Inside the upper end of a toy robot's arm sits a part that carries the arm on its lift hinge. Datum: the middle of a field of 2 × 2 studs in the arm's inner half, at their foot. X runs down the arm, Z away from the torso.

Those studs are at X ±4, Y ±4, 4.85 mm across, on the 8 mm grid. The arm's outer half presses on from above at Z 6.4 and needs the same four studs there. The hinge's axis runs along Y at X -20.8, Z 3.2. An acetal clip from the shoulder grips there: 7.8 mm wide, bore 3.11, made for our standard 3.2 mm bar. Beyond the studs the arm leaves a channel from Z 0 to 6.4, within Y ±8.

The arm weighs about 30 g with its centre 45 mm from the hinge, and lifts from -1 to 92 degrees. Children clip it on and off.

The part is a brick and a hinge in one, so no joint between them can come loose: a 2 × 2 brick, 6.4 mm high, with two cheeks reaching out to the hinge and a bar between them. It is moulded in ABS, like the bricks it presses onto, and the acetal clip turns smoothly on it.

The bar is 3.2 mm thick and held at both ends, since a child pushes the clip straight onto its middle. The cheeks stand 8.0 mm apart, 0.1 clear of the clip on each side, so the arm doesn't wobble. Each is 3 mm thick, which makes 14 mm overall in a 16 mm channel. Their round ends have a radius of 3.1 mm and so stay inside the 6.4 mm height.

Walls and a tube in the hollow underside grip the four studs. The mould's parting climbs to the middle of cheeks and bar, so both draw without slides.

The part in build123d (millimetres):

```python
"""Hinge fork. A 2 x 2 brick, two plates high, with two cheeks and between them the bar of the arm's lift hinge."""

import functools
import math
from build123d import *

PITCH = 8
PLATE = 3.2
GAP = 0.1  # outlines lie this far inside the grid
WALL = 1.5
ROOF = 1.2
EDGE = 0.2  # break on top edges, lead-in on studs
STUD_D, STUD_H, STUD_BORE = 4.85, 1.7, 2.8
TUBE_D, TUBE_BORE, PEG_D, PEG_BORE, WEB = 6.5, 4.6, 3.2, 1.2, 1
SOCKET = PITCH - 2 * (GAP + WALL)  # 4.8 between the walls, which squeeze the stud
SOCKET_H = PLATE - ROOF
BAR_D = 3.2
DRAFT = 0.5
TUBE_DRAFT = 0.7
ARM_X, ARM_Z = 48.8, 119.2  # inner face of the arm; seam between shoulder and paddle
LIFT_X, LIFT_Z, LUG_R = 55.2, 132, 3.1
KNUCKLE_W = 7.8
CHEEK = 3
UP = (Align.CENTER, Align.CENTER, Align.MIN)
ALONG_Y = (90, 0, 0)


def cells(nx, ny, z=0, x=0, y=0):
    """Centres of a field of nx by ny studs."""
    return [(x + (i - (nx - 1) / 2) * PITCH, y + (j - (ny - 1) / 2) * PITCH, z) for i in range(nx) for j in range(ny)]


def span(n):
    return n * PITCH - 2 * GAP


def drafted(x0, x1, y0, y1, z0, z1, grow=False, draft=DRAFT):
    """A block of these sizes at z0 whose sides lean in by the draft, or out."""
    lean = (z1 - z0) * math.tan(math.radians(-draft if grow else draft))
    return Solid.make_wedge(x1 - x0, z1 - z0, y1 - y0, lean, lean, x1 - x0 - lean, y1 - y0 - lean, Plane((x0, y1, z0), (1, 0, 0), (0, -1, 0)))


def post(d, z0, z1, grow=False, draft=DRAFT):
    """A round post of diameter d at z0 that narrows by the draft toward z1, or widens."""
    height = abs(z1 - z0)
    return Solid.make_cone(d / 2, d / 2 + height * math.tan(math.radians(draft if grow else -draft)), height, Plane((0, 0, z0), z_dir=(0, 0, z1 - z0)))


@functools.cache
def stud(hollow):
    with BuildPart() as part:
        Cylinder(STUD_D / 2, STUD_H, align=UP)
        chamfer(part.edges().group_by(Axis.Z)[-1], EDGE)
        if hollow:
            Cylinder(STUD_BORE / 2, STUD_H, align=UP, mode=Mode.SUBTRACT)
    return part.part


def add_studs(places, hollow=False, turn=(0, 0, 0)):
    shape = stud(hollow)
    with Locations(*[Location(place, turn) for place in places]):
        add(shape)


def add_tubes(places, depth, mode=Mode.SUBTRACT):
    """Takes the clutch tubes out of an underside's hollow."""
    with Locations(*places):
        add(post(TUBE_D, 0, depth, grow=True, draft=TUBE_DRAFT) - post(TUBE_BORE, 0, depth, draft=TUBE_DRAFT), mode=mode)


def underside(nx, ny, depth, clutch=True):
    """The hollow under a brick: its walls and its tubes, or pegs if it is one stud wide, grip the studs."""
    x, y = span(nx) / 2 - WALL, span(ny) / 2 - WALL
    with BuildPart() as hollow:
        add(drafted(-x, x, -y, y, 0, depth))
        if clutch and min(nx, ny) > 1:
            add_tubes(cells(nx - 1, ny - 1), depth)
        elif clutch and max(nx, ny) > 1:
            with Locations(*[Location(place, (0, 0, 90 * (ny > nx))) for place in cells(max(nx - 1, 1), max(ny - 1, 1))]):
                add(post(PEG_D, 0, depth, grow=True), mode=Mode.SUBTRACT)
                if depth > 2 * PLATE:  # a web steadies each long peg
                    add(drafted(-WEB / 2, WEB / 2, -SOCKET, SOCKET, SOCKET_H, depth, grow=True), mode=Mode.SUBTRACT)
                else:  # a short one is cored, so that the face over it doesn't sink
                    add(post(PEG_BORE, 0, depth))
    return hollow.part


def block(nx, ny, height, studs=True, depth=None):
    with BuildPart() as part:
        with BuildSketch():
            Rectangle(span(nx), span(ny))
        extrude(amount=height, taper=DRAFT)
        chamfer(part.edges().group_by(Axis.Z)[-1], EDGE)
        add(underside(nx, ny, depth or height - ROOF), mode=Mode.SUBTRACT)
        if studs:
            add_studs(cells(nx, ny, height))
    return part.part


FORK_EYE = (ARM_Z - LIFT_Z - PITCH, LIFT_X - ARM_X - PLATE)

x, z = FORK_EYE
with BuildPart() as part:
    add(block(2, 2, 2 * PLATE))
    for y in (KNUCKLE_W / 2 + GAP + CHEEK, -KNUCKLE_W / 2 - GAP):
        with BuildSketch(Plane.XZ.offset(-y)):
            with Locations((x, z)):
                Circle(LUG_R)
                Rectangle(-x - span(2) / 2 + 1, 2 * LUG_R, align=(Align.MIN, Align.CENTER))
        extrude(amount=CHEEK)
    with Locations((x, 0, z)):
        Cylinder(BAR_D / 2, KNUCKLE_W + CHEEK, rotation=ALONG_Y)

result = part.part
```
